Needed at 40,000 a year, this is the last gear in a toy robot's wheel drive: it turns at up to 306 rpm, passes 0.13 N m at stall to a removable cross axle, and carries the wheel. Along its axis from the gear case's inner face, it runs in a greased 5.12 mm bore from 0 to 4.5 mm and a 10.52 mm bore from 15.8 to 19.3 mm, and meshes with a 12-tooth pinion (module 0.5, 20 degrees, shift +0.3) that spans 11 to 15.6 mm on an axis 15.0 mm away, whose larger wheel comes within 4.1 mm of this axis between 8 and 11 mm. The axle, 6.8 mm across arms 2.2 mm thick, ends at 12.5 mm with a collar at 21.2 mm, must go in and out by hand, and takes the tyre's load at 38 mm: 4.4 N steadily and 50 N in a knock.

A 50 N knock outboard of both bores levers on them: the outer one takes 50 × 35.5 / 15.0 = 118 N. On a journal 10.4 mm across and 3.5 mm long that is 3.2 MPa, acceptable for a brief load. I mould journals, teeth and socket as one piece in acetal, so they share one axis and run without separate bearings.

The 15 mm centres call for 48 teeth, shifted -0.3 to suit the pinion, on a 4 mm face. Between gear and stub the shaft is 7 mm across, which passes the neighbouring wheel with about 0.6 mm to spare.

The cross socket is 8.5 mm deep. It grips the axle's tips by 0.06 mm only over the last millimetre at its floor, then opens. A full-length grip could swell the hub by up to 0.06 mm and take half of the journal's 0.12 mm of play. The stub is bored 2.6 mm and the gear's face is relieved to a 2 mm web, to avoid thick sections that sink.

The part in CadQuery (millimetres):

```python
"""Output gear. The last wheel, between a stub that runs in the 5.12 mm bore and a hub with the axle's socket.
z = 0 is the gear's inner face, 11.6 mm outward of the gear case's inner face; +z points outward along the axle."""

import math
import cadquery as cq

PITCH = 10
GAP = 0.1  # here, how far the hub's outer end tapers in, on the radius
ROUND_DRAFT = 0.9
BORE = 7
MOUTH = 7.8
LEAD_IN = 0.4
CROSS, CROSS_ARM = BORE - 0.2, 2.2
CROSS_GRIP, CROSS_PLAY = 0.06, 0.03  # a socket grips the tips of an axle's arms and clears their flanks, so that a hand can fit it
CROSS_SEAT, CROSS_RAMP = 1, 2  # a blind socket grips only near its floor, so that the journal round it keeps its size
SKIN = 1.5
POD_X = 45.5
MODULE, SHIFT, BACKLASH = 0.5, 0.3, 0.07
OUTPUT_TEETH = 48
OUTPUT_FACE = 4
OUTPUT_U = 11.6
END_PLAY = 0.2
STUB, STUB_SHOULDER, STUB_BEARING, OUTPUT_HUB, OUTPUT_END = 5, 7, 4.5, 10.4, 21
DRIVE_AXLE_X = 68  # the middle of the axle's collar; like POD_X, the case's inner face, it is measured from the robot's middle


def turned(*profile):
    """A body of revolution about z through the points (radius, z)."""
    return cq.Workplane("XZ").polyline(profile).close().revolve(360, (0, 0), (0, 1))


def post(d, root, tip, draft=ROUND_DRAFT):
    """A round post from z = root to z = tip, d across at its root."""
    return turned((0, root), (d / 2, root), (d / 2 - abs(tip - root) * math.tan(math.radians(draft)), tip), (0, tip))


def cross_socket(mouth, end):
    """A blind seat that grips an axle, with a lead-in at its mouth, which lies above its end."""
    tight, free, arm = CROSS - CROSS_GRIP, CROSS + CROSS_PLAY, CROSS_ARM + CROSS_PLAY
    plane = cq.Workplane("XY", origin=(0, 0, end))
    return (
        plane.box(MOUTH, arm, mouth - end, centered=(True, True, False))
        .union(plane.box(arm, MOUTH, mouth - end, centered=(True, True, False)))
        .intersect(turned((0, end), (tight / 2, end), (tight / 2, end + CROSS_SEAT), (free / 2, end + CROSS_SEAT + CROSS_RAMP),
                          (free / 2, mouth), (0, mouth)))
        .union(post(CROSS + 2 * LEAD_IN, mouth, mouth - 2 * LEAD_IN, 45))
    )


def gear(teeth, module, shift=0):
    """An involute spur gear's outline, 20 degrees, with a tooth along +x. Its root lies inside the base circle."""
    angle, pitch_r = math.radians(20), module * teeth / 2
    base, root, tip = pitch_r * math.cos(angle), pitch_r - module * (1.25 - shift), pitch_r + module * (1 + shift)
    middle = (base + tip) / 2

    def involute(r):
        lean = math.acos(min(base / r, 1))
        return math.tan(lean) - lean

    def point(k, r, side):
        half = (math.pi / 2 + 2 * shift * math.tan(angle) - BACKLASH) / teeth + involute(pitch_r) - involute(r)
        turn = 2 * math.pi * k / teeth + side * half
        return r * math.cos(turn), r * math.sin(turn)

    outline = cq.Workplane("XY").moveTo(*point(0, root, -1))
    for k in range(teeth):
        if k > 0:
            outline = outline.lineTo(*point(k, root, -1))
        outline = (
            outline.lineTo(*point(k, base, -1))
            .threePointArc(point(k, middle, -1), point(k, tip, -1))
            .lineTo(*point(k, tip, 1))
            .threePointArc(point(k, middle, 1), point(k, base, 1))
            .lineTo(*point(k, root, 1))
        )
    return outline.close()


def gear_relief(hub, rim, face, web):
    """The ring that is cored out of a gear's inner face."""
    return turned((hub / 2 - 0.05, 0), (rim / 2 + 0.05, 0), (rim / 2, face - web), (hub / 2, face - web))


shoulder, end = STUB_BEARING + END_PLAY - OUTPUT_U, OUTPUT_END - OUTPUT_U
tip, floor = 0.6 - OUTPUT_U, DRIVE_AXLE_X - PITCH - POD_X - OUTPUT_U
result = (
    gear(OUTPUT_TEETH, MODULE, -SHIFT).extrude(OUTPUT_FACE)
    .cut(gear_relief(OUTPUT_HUB, MODULE * OUTPUT_TEETH - 4.6, OUTPUT_FACE, 2))
    .union(turned((0, tip), (STUB / 2 - LEAD_IN, tip), (STUB / 2, tip + LEAD_IN), (STUB / 2, shoulder), (STUB_SHOULDER / 2 - 0.1, shoulder), (STUB_SHOULDER / 2, 0),
                  (OUTPUT_HUB / 2, 0), (OUTPUT_HUB / 2, end - LEAD_IN), (OUTPUT_HUB / 2 - GAP, end), (0, end)))
    .cut(post(2.6, tip, floor - SKIN))
    .cut(cross_socket(end, floor))
)
```
